One hand lifts a mower's 8.2 kg battery pack straight up by this part, often with wet fingers; a jerk doubles the load to 160 N. It also forms the rear of the pack's visible top. With y to the rear and z above the lawn, it stands on the pack's flat deck at z 258.5 mm, between y −18 and 51, and may be 230 mm wide. Close in front of it, at y −18.5, the pack's lid rises from that deck to the grip's height, with a small rounded corner at its foot. The pack's centre of gravity lies at about y −49, z 200. Four 3.5 mm screws come up through that deck at x ±110.3, y −2 and 30. Its top should continue the hood's surface, which falls on the centre line from about z 290 in front to 275 at the rear. It faces sun and rain. 15,000 are made a year.

The hood's curve leaves 31 mm of height over the deck in front, enough to put fingers under a shell. So the grip is a hollow cap with 2.5 mm walls, and a notch 84 mm wide and 25 mm deep is cut out of its front edge. Fingers go down into the notch and hook back under the roof. There they find about 23 mm of depth before a cross rib, and about 20 mm of height at the notch's edge, or 16 mm under the dip between the top's two round ribs.

That rib runs the full width at y 30, through the bosses of the rear screws, and stiffens the roof between them. Under the dip, at y 16.5, it would leave the fingers only 9 mm of depth. The four bosses take the screws from below, so nothing shows on top and no hole lets rain in. The front two carry most of a jerk. Measured from the grip's rear edge, the pack's weight pulls at 100 mm and they hold at 53 mm. If the hand keeps the pack level, that makes 160 × 100 / 53 = 300 N, or about 150 N each. The screws reach 7 mm into the ASA, which holds several times that.

The top has two round ribs that run across and follow the hood's crown, 3.3 mm below it at their crests and 6.5 mm at their feet. ASA keeps its colour in the sun. Inside corners are rounded, because the roof is loaded each time the pack is lifted.

The notch's depth follows from the hand. With a notch 15 mm deep, the lid would leave the fingers an opening of only 16 mm from front to back, and thick fingers need about 25 mm. At 25 mm deep it leaves them 26 mm. The roof's upper and lower edges round the notch have a radius of 1 mm, because sharp ones would cut into wet fingers under 160 N.

One need is missed: one hand can't lift the pack level. The roof's edge lies 56 mm behind the pack's centre of gravity and 79 mm above it, so the pack hangs about 35° nose down once it is free of the mower. The shallower notch would still leave 30°. No grip on this deck can cure that, because the deck itself ends 31 mm behind the centre of gravity. The cure takes grip, lid and case together: the front of the grip and of the deck under it would move forward to y −74, the front screws in all three pieces to y −48, and the cross rib to y −29. The lead engineer must choose between that change and the tilt before the moulds are made.

CAD program (CadQuery, mm):

```python
"""Pack grip."""

import math
import cadquery as cq

WALL = 3  # only sets CORNER_R here; this part's own wall is CASE_WALL
CORNER_R, ROOT_R = WALL / 2, 0.8  # of the stiff mouldings' inside corners: between walls, and at the roots of ribs and bosses
CROWN = [(-480, 184), (-455, 202), (-400, 232), (-330, 261), (-230, 288), (-140, 298), (-80, 297), (-20, 290), (40, 278), (100, 261), (170, 235)]  # y, z on the centre line
CROWN_FALL = 0.00045  # the top drops by this times x squared
CASE_WALL = 2.5
PACK_X = 115
GRIP_FRONT = -18
PACK_REAR = 51
LID_DECK = 258.5
GRIP_RIBS = 2
RIB_RISE = 3.2
RIB_SINK = 6.5
CROWN_R = 1100
GRIP_RELIEF = 0.5
PACK_SCREWS = [(s * 110.3, y) for y in (-108, -2, 30) for s in (-1, 1)]


def smooth(table, u):
    """The value at u on a smooth curve through a table of (u, value)."""
    k = max(0, min(len(table) - 2, sum(row[0] <= u for row in table) - 1))
    (u0, v0), (u1, v1) = table[k:k + 2]

    def slope(i):
        if i in (0, len(table) - 1):
            a, b = table[:2] if i == 0 else table[-2:]
            return 2 * (b[1] - a[1]) / (b[0] - a[0]) - slope(1 if i == 0 else i - 1)
        a, b, c = table[i - 1:i + 2]
        return ((b[1] - a[1]) / (b[0] - a[0]) * (c[0] - b[0]) + (c[1] - b[1]) / (c[0] - b[0]) * (b[0] - a[0])) / (c[0] - a[0])

    h = u1 - u0
    t = (u - u0) / h
    return (1 - t) ** 2 * ((1 + 2 * t) * v0 + t * h * slope(k)) + t * t * ((3 - 2 * t) * v1 + (t - 1) * h * slope(k + 1))


def top_z(x, y):
    """Height of the hood's domed top."""
    return smooth(CROWN, y) - CROWN_FALL * x * x


def prism(x, y0, y1, z0, z1, draft, r=0):
    """A block from -x to x and y0 to y1 at z0, carried to z1 and narrowing on the way by the draft angle."""

    def section(inward):
        sketch = cq.Sketch().rect(2 * (x - inward), y1 - y0 - 2 * inward)
        return sketch.vertices().fillet(r - inward) if r else sketch

    tip = section(abs(z1 - z0) * math.tan(math.radians(draft)))
    return (
        cq.Workplane("XY", origin=(0, (y0 + y1) / 2, z0))
        .placeSketch(section(0), tip.moved(cq.Location(cq.Vector(0, 0, z1 - z0))))
        .loft(ruled=True)
    )


def is_inside_edge(edge, solid):
    """Whether two faces meet at the edge in a sharp inside corner."""
    faces = edge.ancestors(solid, "Face").Faces()
    if len(faces) != 2:
        return False
    middle = edge.positionAt(0.5)
    a, b = (face.normalAt(middle) for face in faces)
    return a.getAngle(b) > math.radians(30) and solid.isInside(middle + (a - b) * 0.01)


def ribbed(inset):
    """Round ribs that run across and follow the hood's crown, from the lid's deck up, inset from their skin."""
    middle = (GRIP_FRONT + PACK_REAR) / 2
    axis_z = top_z(0, middle) - CROWN_R
    ys = [GRIP_FRONT + (PACK_REAR - GRIP_FRONT) * k / GRIP_RIBS for k in range(GRIP_RIBS + 1)]

    def at(y, rise=0):
        return (y, top_z(0, y) - RIB_SINK + rise - inset)

    outline = cq.Workplane("YZ").moveTo(*at(GRIP_FRONT))
    for a, b in zip(ys, ys[1:]):
        outline = outline.threePointArc(at((a + b) / 2, RIB_RISE), at(b))
    outline = outline.lineTo(PACK_REAR, LID_DECK - 20).lineTo(GRIP_FRONT, LID_DECK - 20).close()

    section = cq.Face.makeFromWires(outline.val())
    valley = [v for v in section.Vertices() if abs(v.Center().y - middle) < 1]  # between the ribs
    section = section.fillet2D(CORNER_R + inset, valley)

    return (
        cq.Workplane("YZ")
        .newObject([section.outerWire()])
        .toPending()
        .revolve(16, (0, axis_z), (1, axis_z))
        .rotate((0, 0, axis_z), (0, 1, axis_z), -8)
        .intersect(prism(PACK_X - inset, GRIP_FRONT + 0.05 + inset, PACK_REAR - 0.05 - inset, LID_DECK, 300, 1, 3))
    )


def core():
    """The room inside, open below, with the edges round its ceiling rounded."""
    middle = (GRIP_FRONT + PACK_REAR) / 2
    return (
        ribbed(CASE_WALL)
        .faces("%TORUS")
        .edges()
        .filter(lambda e: abs(e.Center().x) > 1 or abs(e.Center().y - middle) > 20)  # not those along the valley
        .fillet(CORNER_R)
    )


def finger_notch():
    grow = 0.7
    return prism(42 + grow, GRIP_FRONT - 20 - grow, GRIP_FRONT + 25 + grow, 300, LID_DECK - 1, 3.5, 14 + grow)


# screw bosses, and a rib that runs through the rear ones
boss_h = 300 - LID_DECK
boss = cq.Solid.makeCone(8.4 / 2 - boss_h * math.tan(math.radians(0.5)), 8.4 / 2, boss_h, cq.Vector(0, 0, LID_DECK))
fittings = (
    cq.Workplane("XY")
    .pushPoints(PACK_SCREWS[2:])
    .eachpoint(lambda loc: boss.moved(loc), True, True)
    .union(prism(PACK_X, 30 - 2.2 / 2, 30 + 2.2 / 2, 300, LID_DECK + 4, 0.5))
    .intersect(ribbed(1))
)

grip = ribbed(0).cut(core()).union(fittings)
solid = grip.solids().val()
grip = cq.Workplane(obj=solid).edges().filter(lambda e: is_inside_edge(e, solid)).fillet(ROOT_R)

for x, y in PACK_SCREWS[2:]:
    depth = top_z(x, y) - RIB_SINK + 0.4 - LID_DECK
    hole = cq.Solid.makeCone(2.9 / 2, 2.9 / 2 - depth * math.tan(math.radians(0.5)), depth, cq.Vector(x, y, LID_DECK))
    grip = grip.cut(cq.Workplane(obj=hole))

grip = grip.cut(finger_notch())


def is_finger_edge(edge):
    """The roof's upper and lower edges, where the fingers pull."""
    middle = edge.positionAt(0.5)
    return edge.Length() > 5 and abs(middle.x) < 43 and 4 < middle.y - GRIP_FRONT < 26


grip = grip.edges().filter(is_finger_edge).fillet(1)

# clears the lid's rounded corner
relief = (
    cq.Workplane("YZ")
    .polyline([(GRIP_FRONT, LID_DECK), (GRIP_FRONT + 1, LID_DECK), (GRIP_FRONT, LID_DECK + GRIP_RELIEF)])
    .close()
    .extrude(PACK_X, both=True)
)

result = grip.cut(relief)
```
